Joins a thumb's thimble to the last pivot of a measuring chain, which lies to one side of the thimble. Origin on the pivot axis at the thimble's mid-plane; x to the thumb's tip, y out of the nail, z along the axis.

- Chain: a fork centred on z 11, with a 3.6 mm slot, bush faces 3.4 apart and a flat floor 4.0 mm from the axis. A 2 mm ground pin turns with this part. The lug swings from −50° to +55° and must stop at both ends.
- Thimble, in nylon: a flat seat at y −1.1, centred on x 9.5, 4.6 mm long and 16.4 wide. It has pilot holes for 1.6 mm screws at z ±6.
- Load: a 30 N knock along z on the thumb's pad, at x 26.5 and y −32.
- Sweat and splashes.
- Quantity: 200 a year.

Two jobs lie at different places: a tongue at z 11 and a wide footing at the middle of the thimble. A milled L covers both. The tongue is 3 mm thick to run in the slot, and a cross bar 5.2 mm wide and 2.6 thick lies on the thimble's seat from z −10 to 12.5. Two screws 12 mm apart hold the bar against the twist that comes from the pivot's offset.

The sideways knock bends the tongue's neck, 4.4 mm wide, with a lever of about 21 mm: 30 × 21 / 6.6 = 95 MPa. It also twists the neck with a lever of 32 mm, which adds about 105 MPa in shear. Together that is some 210 MPa in the neck. The bar is worse off at the screw hole next to the tongue, where 3.4 mm of its width is left. The lever of 32 mm bends it there across its thickness, 30 × 32 / 3.83 = 250 MPa, and the 17 mm from the bar to the knock along x add 30 × 17 / 11.2 = 45 MPa. That makes some 300 MPa, about 60% of the 500 MPa at which 7075-T6 yields, so the slot and the bar's footing still set the sizes here, not strength.

The tongue's rear has two shoulders that meet the fork's floor at either end of travel. The pin's hole is 0.02 mm under size, so the pin stays fast in the lug and turns with it.

Sweat pits bare 7075, so the lug is anodised, with the pin's hole masked to keep its size.

The model, in build123d:

```python
"""Thumb lug."""

import math
from build123d import *

PIN_D, PIN_PRESS, LEAD_IN = 2, 0.02, 0.3
TONGUE = 3
FLOOR = 4
NECK, NECK_X, TONGUE_R, SHOULDER = 2.2, 5.4, 3.7, (0.8, 3)
SMALL_CLEAR = 1.8
THUMB_END = (-50, 55)
THUMB_CRANK = 11
THUMB_BACK = 1.5
BAR_X, BAR_W, BAR_T, BAR_END, BAR_SCREW, BAR_SEAT = 8, 5.2, 2.6, -10, 6, 14.9
THUMB_TIP = dict(r=12, drop=16, half=14.5, nose=42, depth=15.6)


def polar(r, angle):
    return Vector(r * math.cos(math.radians(angle)), r * math.sin(math.radians(angle)))


def span(x, y, z):
    """A block between two values on each axis."""
    return Solid.make_box(x[1] - x[0], y[1] - y[0], z[1] - z[0], Plane((x[0], y[0], z[0])))


def shoulders(travel, wide, nose):
    """Round a tongue whose neck points along +x: the two stop flats that meet the fork's floor, and the nose between them."""
    upper, lower = 180 - travel[1], 180 - travel[0]
    return [*(polar(FLOOR, upper) + polar(t, upper - 90) for t in wide[::-1]), polar(nose, (upper + lower) / 2), *(polar(FLOOR, lower) + polar(t, lower + 90) for t in wide)]


def tongue(travel, reach, stops=(SHOULDER, TONGUE_R)):
    a, b, nose, c, d = shoulders(travel, *stops)
    with BuildSketch() as outline:
        with BuildLine():
            Polyline(c, d, (NECK_X, -NECK), (reach, -NECK), (reach, NECK), (NECK_X, NECK), a, b)
            ThreePointArc(b, nose, c)
        make_face()
    return outline.sketch


def bore(d, half):
    """A reamed hole through a thickness of twice half, with a lead-in at each mouth."""
    with BuildPart() as tool:
        with BuildSketch(Plane.XZ):
            Polygon((0, -half), (d / 2 + LEAD_IN, -half), (d / 2, LEAD_IN - half), (d / 2, half - LEAD_IN), (d / 2 + LEAD_IN, half), (0, half), align=None)
        revolve()
    return tool.part


LUG_X, LUG_SEAT = THUMB_BACK + BAR_X, BAR_SEAT - THUMB_TIP["drop"]

ends = (LUG_X - BAR_W / 2, LUG_X + BAR_W / 2)
with BuildPart() as part:
    extrude(Pos(0, 0, THUMB_CRANK) * tongue(THUMB_END, ends[1]), amount=TONGUE / 2, both=True)
    add(span(ends, (LUG_SEAT, LUG_SEAT + BAR_T), (BAR_END, THUMB_CRANK + TONGUE / 2)))
    with Locations((0, 0, THUMB_CRANK)):
        add(bore(PIN_D - PIN_PRESS, TONGUE / 2), mode=Mode.SUBTRACT)
    with Locations(*[Location((LUG_X, 0, s * BAR_SCREW), (90, 0, 0)) for s in (-1, 1)]):
        Hole(SMALL_CLEAR / 2)

result = part.part
```
